This piece joins an air cylinder's rod to the PTFE piston of a paste pump.

Positions run forward from the front face of the rod's lock nut.
- Drive rod: M16 x 1.5 male thread, standing out 23 mm.
- Piston: rear face at 29 mm, with a slot straight across it. The slot is 24 mm wide through a 6.8 mm lip, then 38 mm wide and 6.2 mm deep, with its floor at 42 mm.
- The piston must slide off sideways by hand, and be free to move 1 mm either way across the slot to centre itself in its barrel.
- Push up to 1178 N, pull up to 990 N.
- Food area, washed with detergent; 300 a year.

The slot asks for a flat head on a slimmer stem. I turn both from one 316 bar and passivate it.

The stem is 22 mm, which leaves 1 mm on each side in the 24 mm opening. The head is 40 mm round with two flats 36 mm apart: the flats let it into the 38 mm slot, again with 1 mm on each side. It is 6 mm thick, so the end play is only 0.2 mm.

PTFE creeps under load, so the bearing areas matter. Pushing, the head's end face presses with about 1 MPa. Pulling, it bears on two strips of the lip, together about 310 mm²: 990 / 310 = 3.2 MPa.

The overall length of 42 mm puts the head on the slot's floor. The M16 x 1.5 thread is 26 mm deep for the rod's 23 mm, and 3 mm of wall remains around it.

The part in CadQuery (millimetres):

```python
"""Rod extension."""

import cadquery as cq

ROD_THREAD = 16
EXTENSION_D = 22
EXTENSION_L = 42
THRUST_D, THRUST_AF, THRUST_T = 40, 36, 6
EXTENSION_SOCKET = 26

thrust = (
    cq.Workplane("XY", origin=(0, 0, EXTENSION_L - THRUST_T))
    .circle(THRUST_D / 2)
    .extrude(THRUST_T)
    .faces(">Z")
    .edges()
    .chamfer(0.5)
)

# Two flats let the head into the piston's slot; a 36 mm spanner fits them too.
flats = cq.Workplane("XY").rect(THRUST_AF, 2 * THRUST_D).extrude(2 * EXTENSION_L)
thrust = thrust.intersect(flats)

rod = cq.Workplane("XY").circle(EXTENSION_D / 2).extrude(EXTENSION_L).union(thrust)

# M16 x 1.5, for the drive rod
socket = cq.Workplane("XY").circle(ROD_THREAD / 2).extrude(EXTENSION_SOCKET)
core = cq.Workplane("XY").circle((ROD_THREAD - 1.5) / 2).extrude(EXTENSION_SOCKET + 3)

result = rod.cut(socket).cut(core)
```
